Four of these hold the covers of an air cylinder against its 181 mm barrel, 80,000 a year. Taking one end of the barrel as zero, the nuts bear at -5 and at 186, and have M8 threads right through. Mounting screws enter the same nuts from outside, so no rod may reach further than 15.5 mm past either end of the barrel. The rods run 32.9 mm from the axis, beside a barrel 55 mm in diameter, through 8.5 mm holes in the covers. Each is tightened to 5.6 kN, and a hard landing of the piston can raise that to 7.5 kN.

A rolled thread needs wire of about its pitch diameter, so the rod is 7.14 mm drawn wire of C45, on which M8 is rolled up at both ends. No metal is cut away for the threads, and other strokes only change the length. At 7.5 kN the thread's 36.6 mm² carries 205 MPa, which C45 stands.

The rod is 209 long. That puts 9 mm into each nut, more than the thread's diameter. Each thread is 10 long, and this limits how unevenly the nuts can be run on: even with one at the thread's end, the rod reaches only 15 mm past the barrel, short of the mounting screw. Chamfers of 0.5 start the nuts, and zinc keeps the exposed rods from rusting.

The model, in build123d:

```python
"""Tie rod; z = 0 is its own end, 14 outside the barrel's."""

from build123d import *

STROKE = 150  # +1/0
BODY = 94 + STROKE
EDGE = 0.5
COVER = 31.5
BARREL = BODY - 2 * COVER
TIE_D = 25.4 * 9 / 32  # 9/32 inch drawn wire, on which M8 is rolled
TIE_THREAD_D = 8
TIE_THREAD = 10  # a nut run to its end leaves 16.5 free for the mounting screw, and 8 for the other nut
TIE_ENGAGED = 9
NUT_SEAT = 5
TIE = BARREL + 2 * (NUT_SEAT + TIE_ENGAGED)
UP = (Align.CENTER, Align.CENTER, Align.MIN)


def rims(part, d, *levels):
    """The round edges of diameter d at these heights."""
    return [e for e in part.edges().filter_by(GeomType.CIRCLE) if abs(2 * e.radius - d) < 0.001 and any(abs(e.center().Z - z) < 0.001 for z in levels)]


with BuildPart() as rod:
    Cylinder(TIE_D / 2, TIE, align=UP)
    with Locations((0, 0, 0), (0, 0, TIE - TIE_THREAD)):
        Cylinder(TIE_THREAD_D / 2, TIE_THREAD, align=UP)
    chamfer(rims(rod, TIE_THREAD_D, 0, TIE), EDGE)

result = rod.part
```
